Needed: 3,000 tyres a year for a light two-wheel-drive robot that runs on smooth indoor floors and tabletops.

- Rim: 53 mm across and 15 mm wide. Round its middle runs a ridge 1 mm high and 10.4 mm wide at its foot.
- Outside diameter 65 mm; it sets the robot's ride height and speed.
- The robot's side wall stands 4 mm from the rim's inner edge.
- Load: 1.5 N standing, 7.5 N with a hand on the robot. Drive force at the tread up to 2.4 N.
- The robot turns on the spot, so the tread also twists on the floor.
- Pupils pull it on by hand; it must hold without glue and come off again.

Grip on smooth floors and a stretch fit both point to natural rubber, pressed in a mould that parts at the middle of the tread.

The beads are 51.8 mm across, 1.2 mm less than the rim, so they sit stretched by 2.3%. They are 2.3 mm wide and lie on either side of the ridge, which holds them sideways. Between them the tyre is hollow, 3.7 mm deep. This lets a light robot flatten it a little and lets the moulding be stripped off its core.

The tread is 2.9 mm thick in the middle. It is crowned by 1 mm toward the edges, so the contact is narrow and turning on the spot scrubs less. Two grooves about 0.6 mm deep run round it. Outside them, 44 cross gaps on each side, 1.2 mm wide and staggered by half a pitch, divide the shoulders into blocks.

The model, in CadQuery:

```python
"""Tyre. A hollow, crowned tread on two beads, which are stretched over the rim either side of its ridge."""

import cadquery as cq

tyre_d = 65
tyre_w = 15
tread, tyre_side, tyre_crown, tyre_shoulder, tyre_stretch = 2.9, 2.3, 1, 2.5, 1.2
groove_z, groove_w, groove_deep, blocks, block_gap = 2.2, 0.8, 0.7, 44, 1.2
rim_d = 53

outer, bead, half = tyre_d / 2, (rim_d - tyre_stretch) / 2, tyre_w / 2
gap = (
    cq.Workplane("XZ")
    .polyline([(outer - groove_deep - 0.1, groove_z), (outer + 1, groove_z), (outer + 1, half), (outer - tyre_crown - 1.5, half)])
    .close()
    .extrude(block_gap / 2, both=True)
)
gap_below = gap.rotate((0, 0, 0), (1, 0, 0), 180)

section = (
    cq.Sketch()
    .segment((outer - tyre_crown, half), (bead, half))
    .segment((bead, -half))
    .segment((outer - tyre_crown, -half))
    .arc((outer - tyre_crown, -half), (outer, 0), (outer - tyre_crown, half))
    .assemble()
    .vertices(">X")
    .fillet(tyre_shoulder)
    .reset()
)
hollow_section = (
    cq.Sketch()
    .push([(bead, 0)])
    .rect(2 * (outer - tread - bead), 2 * (half - tyre_side))
    .reset()
    .vertices()
    .fillet(1.5)
    .reset()
)
hollow = cq.Workplane("XZ").placeSketch(hollow_section).revolve(360, (0, 0, 0), (0, 1, 0))
grooves = (
    cq.Workplane("XZ")
    .pushPoints([(outer, groove_z), (outer, -groove_z)])
    .rect(2 * groove_deep, groove_w)
    .revolve(360, (0, 0, 0), (0, 1, 0))
)

tyre = (
    cq.Workplane("XZ")
    .placeSketch(section)
    .revolve(360, (0, 0, 0), (0, 1, 0))
    .cut(hollow)
    .cut(grooves)
    .cut(cq.Workplane("XY").polarArray(0, 0, 360, blocks).eachpoint(lambda loc: gap.val().moved(loc)))
    .cut(cq.Workplane("XY").polarArray(0, 180 / blocks, 360, blocks).eachpoint(lambda loc: gap_below.val().moved(loc)))
)

result = tyre
```
